At the tip of a picking robot's wrist, one part must carry the tool and house a small circuit board. Zero is its open end at the wrist.

- Wrist spigot: Ø81.9, enters 12.5, its last 5.5 at Ø80.3 with an O-ring. Eight M3 radial screws at 4.5, under a rubber band 9 × 1.
- Tool face at 52, to ISO 9409-1-50-4-M6: pilot Ø63, recess Ø31.5, four M6 on Ø50, one Ø6 pin hole.
- Board Ø74 × 1.6, three M2.5 on Ø67. Cables and plugs need 17 mm between spigot and board; solder pins need 2.5 behind it. The outermost, a power pin in a Ø1.4 hole, stands at radius 30.7, 236° round from the tool face's pin hole, anticlockwise as seen from the tool.
- Two panel sockets in the side at 21, 125° and 180° round from the pin hole: M10 × 0.75 stems, 12 mm hexagons, O-ring sealed.

Load: 10 kg, and 80 N m when the wrist stops hard. IP54, 200 a year.

Tool face and wrist socket must run true to each other, so I turn the part from 6061 bar. Milling adds the holes, the socket seats and a pocket for one pin, then it is painted.

The body is Ø90. Its Ø82 socket ends in a Ø80.5 seat, where the O-ring seals beyond the screw row. Behind it a Ø76 room runs to a ledge at 32 for the board. That leaves 17.9 mm for cables, and 3 mm behind the board for pins, but only inside the ledge's Ø60 bore. The outermost power pin's hole reaches radius 31.4, 1.4 mm over the ledge: on a plain ledge the pin would keep the board off its seat and, being the supply's ground, could tie that ground to the arm's metal. So the ledge has a milled pocket Ø8 and 3 deep, centred on that pin, which leaves 3.3 mm round its hole.

The floor is 17 mm thick at the M6 holes, so they stay blind at 11.5 deep and let no water in. At 80 N m the most loaded M6 takes 4 × 80 / (4 × 0.05) = 1,600 N. A Ø38 pocket in the middle leaves 5 mm under the recess.

Round walls don't seal under a flat hexagon, so each panel socket gets a Ø15 spot face.

The part in build123d (millimetres):

```python
"""Tool end."""

import math
from types import SimpleNamespace
from typing import NamedTuple
from build123d import *

GAP = 1  # between a housing and the link on its output
PLAY = 0.04  # off the diameter of a pilot
TIGHT = 0.02  # added to the pin hole's diameter, so that the tool's pin slides in
EDGE = 0.5  # lead-in chamfer
BAND_T = 1
SINK = 0.25  # countersunk heads lie this far under a round face
SEAT_STEP = 1.5
SEAT_L = 5.2
RAMP = 0.5
RAMP_ANGLE = 30
SEAL_W, PLATE_SPIGOT = 4, 1.5
RING_T = 3.2
RING_LIP = 0.7
BOARD_T = 1.6
WIRE_PLATE_T = 1.52
NOTCH = 5
PAIR = 2.2
CORE_GAP = 0.2
PITCH = {2.5: 0.45, 3: 0.5, 4: 0.7, 5: 0.8, 6: 1, 8: 1.25, 10: 0.75, 20: 1.5}  # M10 and M20 fine, for panel sockets
TAP_DRILL = {2.5: 2.05, 3: 2.5, 4: 3.3, 5: 4.2, 6: 5, 8: 6.8, 10: 9.2, 20: 18.5}
CLEAR = {2.5: 2.9, 3: 3.4, 4: 4.5, 5: 5.5, 6: 6.6, 8: 9}
CONE = 2.24  # ISO 10642 head over thread


class Plug(NamedTuple):
    """A keyed connector that lies flat on a board. No two kinds fit each other."""
    name: str
    size: tuple  # thick, wide, long
    contacts: str
    pins: list  # place across the socket, drill


def electronics(**sizes):
    e = SimpleNamespace(**sizes)
    power = e.plug[1] / 2 - e.pin / 2 - 1.8
    e.harness = Plug(f"{e.name} harness", e.plug, f"2 power contacts {e.amps} A and 4 contacts 3 A", [(power, e.pin), (-power, e.pin), *[(y, 0.8) for y in (-3, -1, 1, 3)]])
    e.motor = Plug(f"{e.name} motor", (e.plug[0], 2 * e.pins + 5, e.plug[2]), f"3 power contacts {e.amps} A", [(y, e.pin) for y in (e.pins, 0, -e.pins)])
    e.lead_r = (e.d - NOTCH) / 2
    e.row = 2 * (e.core + PAIR) + 3 * CORE_GAP
    return e


LIGHT = electronics(name="Light", d=72, hole=18, pcd=65, m=2.5, af=5, hub=44, track=(27, 39), plug=(4.6, 16, 13), entry=7, back=13, pins=4, pin=1.4, core=2.2, amps=15, motor_amps=7)


def joint_size(**sizes):
    """A joint's sizes, and its stations along the axis: z = 0 is the housing's output end, +z runs to the cap, +x into the branch."""
    j = SimpleNamespace(**sizes)
    j.length = j.neck + j.back
    j.web_front = -j.stand - j.web
    j.socket_depth = -j.web_front - GAP  # how deep the output flange enters the next link
    j.case_front = j.case_m + 1
    j.case_face = j.case_front + j.hat
    j.case_seat = j.case_face + j.case_front
    j.roller_front = j.proud - j.stand  # of the outer ring; the inner ring stands proud of it, and is the output flange's pilot
    j.cup_base = j.roller[2] - j.stand
    j.ring_front = j.cup_base + j.cup
    j.ring_back = j.ring_front + j.ring_w
    j.gear_lip = j.ring_front + j.ring_w / 2 - 0.5  # gear case and motor case are each centred on half of the ring gear's rim
    j.motor_lip = j.gear_lip + 1
    j.tip = j.ring_front - j.clip[1] - round(j.nose / 12, 1)
    j.steady_front = j.ring_front + 0.5
    j.seal_front = j.ring_back + 0.5
    j.bearing_front = j.seal_front + SEAL_W + 1
    j.wall_back = j.bearing_front + j.front[2]
    j.stack_front = j.wall_back + 1 + j.end_turn
    j.stack_back = j.stack_front + j.stack
    j.coil_back = j.stack_back + j.end_turn
    j.plate_front = j.coil_back + 1
    j.case_back = j.plate_front + PLATE_SPIGOT
    j.plate_back = j.plate_front + j.plate_t
    j.brake_back = j.plate_back + j.brake_l
    j.reader = j.plate_back + j.pillar
    j.tracks = j.reader - 1.3
    j.tube_back = j.tracks - RING_LIP
    j.shaft_back = j.tracks - RING_T - 0.5
    j.wire_plate = j.reader + BOARD_T
    j.board = j.wire_plate + WIRE_PLATE_T + j.spacer
    j.case_od = j.pilot - 1
    j.tube_od = j.tube[0] - PLAY  # ground, to float in its bearing
    j.clamp_d = j.boss[1] + 4
    j.clamp_bore = j.boss[0] - 2
    j.long_screws = j.tie_screws or j.gear_screws
    j.brake_seat = j.rear[0] - 1
    j.coil_r = (j.stator / 2 - j.rim + j.stator_bore / 2 + 1.3) / 2
    return j


SMALL = joint_size(
    name="Small", od=92, neck=53, back=51, cap=9, disc=89.5, branch_d=90, branch=60, blend=4.5, band=9,
    wall=3.5, spigot=82, socket=82, radial=(3, 8, 8), recess=87.5, pilot=74, land=19, mouth=76, cap_screws=(2.5, 3, 84, 10),
    case_m=3, case_screws=(3, 8, 81, 10), stand=7, web=6.5, roller=(16, 70, 16.5), race=51, proud=3, hat=0, flange_screws=(4, 6, 39, 8),
    gear=20, gear_room=53, ring_d=70, ring_w=7.5, cup=21.3, boss=(16, 32, 3), clamp_t=2, cup_screws=(5, 8, 24, 12), gear_screws=(3, 12, 62, 45), tie_screws=None,
    tube=(12.7, 0.9), steady=(12.7, 19.05, 3.97), tube_seal=3.175, shaft_bore=14, nose=25, flat=1, clip=(23.9, 1.2), front=(30, 37, 4), seal=37, rear=(20, 27, 4),
    stator=60, stack=10, end_turn=4.5, stator_bore=43, rotor_bore=33, rim=1.8, slots=18, poles=20, lead=1.6, motor="0.5 N m, 160 W, wound for 3000 rpm",
    plate_t=6.5, plate_screws=(2.5, 3, 66.5, 10), brake_d=54, brake_l=11, brake_screws=(2.5, 3, 47, 16), brake=0.8,
    pillar=21, stud=4, spacer=4, e=LIGHT, run=LIGHT, drive="Light", way=86, saddle=13,
    rated=35, peak=80, speed=180, grams=dict(ring=100, cup=35, cam=80, outer=183, inner=209, stack=70, coils=52, rotor=50, brake=125, disc=20))
TOOL_REACH = 106  # wrist 2 axis to the tool flange
TOOL_L = TOOL_REACH - SMALL.neck - GAP
TOOL_BODY, TOOL_PILOT, TOOL_RECESS, TOOL_RECESS_DEPTH, TOOL_PCD, TOOL_PIN = 45, 63, 31.5, 6, 50, 6
TOOL_ROOM = 76
TOOL_LEDGE = 32
TOOL_FLOOR = 35
TOOL_BOARD_SCREWS = (2.5, 3, 67, 6)
TOOL_POCKET, TOOL_POCKET_Z = 38, 41
TOOL_BOARD_PIN, TOOL_BOARD_PIN_POCKET = (-17, -25.5), 8  # the board's outermost power pin, and the pocket that keeps it off the ledge
TOOL_SOCKET_Z = 21
TOOL_SOCKET_R = 44
TOOL_SOCKET_ANGLES = (125, 180)
TOOL_SOCKET_SPOT = 15
UP = (Align.CENTER, Align.CENTER, Align.MIN)
DOWN = (Align.CENTER, Align.CENTER, Align.MAX)


def sin(degrees):
    return math.sin(math.radians(degrees))


def cos(degrees):
    return math.cos(math.radians(degrees))


def outline(corners):
    """Corners (x, y), (x, y, chamfer) or (x, y, -radius) as points (x, y, r): r is the arc that ends there, + anticlockwise."""
    points = []
    for k, (x, y, *edge) in enumerate(corners):
        if not edge:
            points.append((x, y, 0))
            continue
        here = Vector(x, y)
        back, on = ((Vector(*corners[i % len(corners)][:2]) - here).normalized() for i in (k - 1, k + 1))
        leg = edge[0] if edge[0] > 0 else -edge[0] / math.tan(math.radians(back.get_angle(on)) / 2)
        a, b = here + back * leg, here + on * leg
        points += [(a.X, a.Y, 0), (b.X, b.Y, 0 if edge[0] > 0 else math.copysign(edge[0], on.cross(back).Z))]
    return points


def sketch(corners, plane=Plane.XZ):
    """The face inside those corners; on the XZ plane they are (radius, z) of a turned piece."""
    points = outline(corners)
    with BuildSketch() as face:
        with BuildLine():
            for a, b in zip(points[-1:] + points, points):
                if b[2]:
                    RadiusArc(a[:2], b[:2], -b[2])
                elif math.dist(a[:2], b[:2]) > 1e-6:
                    Line(a[:2], b[:2])
        make_face()
    return plane * face.sketch


class Holes(NamedTuple):
    """Like holes. Each spot lies at a mouth, with its z pointing out of the piece."""
    spots: list
    d: float
    depth: float
    thread: float = 0  # tapped length
    seat: tuple = ()  # counterbore: diameter, depth
    sink: float = 0  # countersink diameter
    ream: bool = False
    through: bool = False
    lead: float = 0  # metal that may stand above the mouth


def tapped(spots, m, grip):
    """Blind holes for screws that enter by grip."""
    return Holes(spots, m, round(grip + 3.5 * PITCH[m], 1), round(grip + 1.6 * PITCH[m], 1))


def tapped_through(spots, m, depth, lead=0):
    return Holes(spots, m, depth, depth, through=True, lead=lead)


def countersunk(spots, m, depth, sink=SINK):
    return Holes(spots, CLEAR[m], depth, sink=CONE * m + 2 * sink, through=True)


def facing(way, *points):
    return [Plane(point, z_dir=way).location for point in points]


def circle(screws, z, way, start=0):
    """Spots on a screw circle, on a face at z that looks along way * z."""
    _, count, pcd, *_ = screws
    return facing((0, 0, way), *[(pcd / 2 * cos(a), pcd / 2 * sin(a), z) for a in (start + 360 * k / count for k in range(count))])


def row(screws, d, z, frame=Location()):
    """Spots round a cylinder about the frame's z."""
    count = screws[1]
    return [frame * Rot(0, 0, 360 * (k + 0.5) / count) * Pos(d / 2, 0, z) * Rot(0, 90, 0) for k in range(count)]


def drill(*patterns):
    """Cuts holes in the part that is being built."""
    for h in patterns:
        over = h.lead + 0.3
        with Locations(*[spot * Pos(0, 0, over) for spot in h.spots]):
            Cylinder(h.d / 2, (h.thread or h.depth) + over, align=DOWN, mode=Mode.SUBTRACT)
            if 0 < h.thread < h.depth:
                Cylinder(TAP_DRILL[h.d] / 2, h.depth + over, align=DOWN, mode=Mode.SUBTRACT)
            if h.seat:
                Cylinder(h.seat[0] / 2, h.seat[1] + over, align=DOWN, mode=Mode.SUBTRACT)
            if h.sink:
                Cone(h.d / 4, h.sink / 2 + over, h.sink / 2 + over - h.d / 4, align=DOWN, mode=Mode.SUBTRACT)


def socket_bore(bore, depth, z=0):
    """Corners of a socket's bore, from its mouth at z, past the screw holes and down the ramp, to the bottom of the O-ring's seat."""
    step, seat = z - depth + SEAT_L, (bore - SEAT_STEP) / 2
    return [(bore / 2, z, EDGE), (bore / 2, step), (seat + RAMP, step), (seat, step - RAMP * cos(RAMP_ANGLE) / sin(RAMP_ANGLE)), (seat, z - depth)]


def socket_section(od, bore, depth, band, z=0):
    """Corners of a link's end that takes a spigot, with the step for its band: from the outside, over the end at z, to the shoulder."""
    return [(od / 2, z - band), (od / 2 - BAND_T, z - band), (od / 2 - BAND_T, z), *socket_bore(bore, depth, z)]


def socket_holes(screws, od, bore, band, frame):
    """The row of countersunk holes under the band of such an end; the frame's z points out of it."""
    return countersunk(row(screws, od - 2 * BAND_T, -band / 2, frame), screws[0], (od - bore) / 2 - BAND_T + 0.5)


TOOL_MOUTH = Rot(180, 0, 0)


def tool_end_section():
    mouth = [(r, -z, *edge) for r, z, *edge in socket_section(SMALL.branch_d, SMALL.spigot, SMALL.socket_depth, SMALL.band)]
    ledge = TOOL_BOARD_SCREWS[2] / 2 - 3.5
    return [(0, TOOL_POCKET_Z), (TOOL_POCKET / 2, TOOL_POCKET_Z), (TOOL_POCKET / 2, TOOL_FLOOR), (ledge, TOOL_FLOOR),
            (ledge, TOOL_LEDGE), (TOOL_ROOM / 2, TOOL_LEDGE), (TOOL_ROOM / 2, SMALL.socket_depth), *mouth[::-1],
            (SMALL.branch_d / 2, TOOL_BODY, -4), (TOOL_PILOT / 2, TOOL_BODY), (TOOL_PILOT / 2, TOOL_L, EDGE), (TOOL_RECESS / 2, TOOL_L, EDGE),
            (TOOL_RECESS / 2, TOOL_L - TOOL_RECESS_DEPTH), (0, TOOL_L - TOOL_RECESS_DEPTH)]


def tool_socket_spots():
    return [Rot(0, 0, a) * Pos(TOOL_SOCKET_R, 0, TOOL_SOCKET_Z) * Rot(0, 90, 0) for a in TOOL_SOCKET_ANGLES]


def tool_board_spots(z):
    return circle(TOOL_BOARD_SCREWS, z, -1, 90)


def tool_end_holes():
    return [tapped(circle((6, 4, TOOL_PCD), TOOL_L, 1, 45), 6, 8), Holes(facing((0, 0, 1), (TOOL_PCD / 2, 0, TOOL_L)), TOOL_PIN + TIGHT, 7, ream=True),
            tapped(tool_board_spots(TOOL_LEDGE), TOOL_BOARD_SCREWS[0], TOOL_BOARD_SCREWS[3] - BOARD_T),
            Holes(facing((0, 0, -1), (*TOOL_BOARD_PIN, TOOL_LEDGE)), TOOL_BOARD_PIN_POCKET, TOOL_FLOOR - TOOL_LEDGE),
            tapped_through(tool_socket_spots(), 10, TOOL_SOCKET_R - TOOL_ROOM / 2 + 0.5),
            socket_holes(SMALL.radial, SMALL.branch_d, SMALL.spigot, SMALL.band, TOOL_MOUTH)]


with BuildPart() as end:
    revolve(sketch(tool_end_section()), Axis.Z)
    with Locations(*tool_socket_spots()):
        Cylinder(TOOL_SOCKET_SPOT / 2, 3, align=UP, mode=Mode.SUBTRACT)
    drill(*tool_end_holes())

result = end.part
```
